A training rig takes its mains through a small housing that stands on the rear of its bench top, and we need 40 housings a year. Take the datum on the bench surface, 24 mm in from the rear edge. A snap-in IEC C14 inlet faces rearward, centred 40 mm up; it needs a 27.5 x 32 mm cut-out in a 2 mm wall, its flange is 31 x 36 mm, and its tabs reach 32 mm inward. A mains cable leaves to the right through an M12 gland, 14 mm up and 9 mm forward of the datum, with a nut 18 mm across flats inside. Two 3.5 x 35 mm tapping screws come up through the 25 mm top, 23 mm to either side and 12 mm rearward. An earth wire drops through the top 10 mm left and 17 mm forward. The housing must keep fingers off 220 V and stand the pull of a plug, indoors.

Live parts sit inside, so the plastic is flame-retardant ABS. Forty a year does not pay for a mould, so it is printed, roof down, with the open side up.

The box is 60 x 46 x 62 mm and open below, where the bench closes it. Its walls are 2 mm because the inlet's snaps are made for that thickness. The rear wall stands 23 mm behind the datum, just inside the bench edge.

The screws reach 10 mm past the bench top. Each enters a 2.9 mm pilot, 14 mm deep, in a boss that runs the full height and merges with the side wall. The bosses stand about 37 mm apart, so the inlet's body passes between them. They begin 7.5 mm rearward of the datum, which leaves about 6 mm to the corners of the gland nut. The top edges have a 1 mm chamfer, and the front has a shallow sunk field.

CAD program (CadQuery, mm):

```python
"""Inlet box."""

import cadquery as cq

INLET_BOX = (60, 46, 62)
INLET_WALL = 2
INLET_FIX = (23, 12)
INLET_Z = 40
INLET_CUT = (27.5, 32)
INLET_GLAND_Y = -9
INLET_GLAND_Z = 14
GLAND_HOLE = 12.5


def make_inlet_box():
    w, d, h = INLET_BOX
    bosses = [(side * INLET_FIX[0], INLET_FIX[1]) for side in (-1, 1)]
    box = (
        cq.Workplane("XY")
        .rect(w, d)
        .extrude(h)
        .edges("|Z")
        .fillet(4)
        .faces(">Z")
        .edges()
        .chamfer(1)
    )
    blocks = (
        cq.Workplane("XY")
        .pushPoints([(x * 1.06, y) for x, y in bosses])
        .rect(12, 9)
        .extrude(h - INLET_WALL)
    )
    cavity = (
        cq.Workplane("XY")
        .rect(w - 2 * INLET_WALL, d - 2 * INLET_WALL)
        .extrude(h - INLET_WALL)
        .edges("|Z")
        .fillet(4 - INLET_WALL)
        .cut(blocks)
    )
    screws = cq.Workplane("XY").pushPoints(bosses).circle(1.45).extrude(14)
    # sunk field in the front
    field = (
        cq.Workplane("XZ", origin=(0, -d / 2, h / 2))
        .rect(w - 16, h - 16)
        .extrude(-0.6)
        .edges("|Y")
        .fillet(2)
    )
    inlet = cq.Workplane("XY", origin=(0, d / 2, INLET_Z)).box(
        INLET_CUT[0], 3 * INLET_WALL, INLET_CUT[1]
    )
    gland = (
        cq.Workplane("YZ", origin=(w / 2, INLET_GLAND_Y, INLET_GLAND_Z))
        .circle(GLAND_HOLE / 2)
        .extrude(-2 * INLET_WALL)
    )
    return box.cut(cavity).cut(screws).cut(field).cut(inlet).cut(gland)


result = make_inlet_box()
```
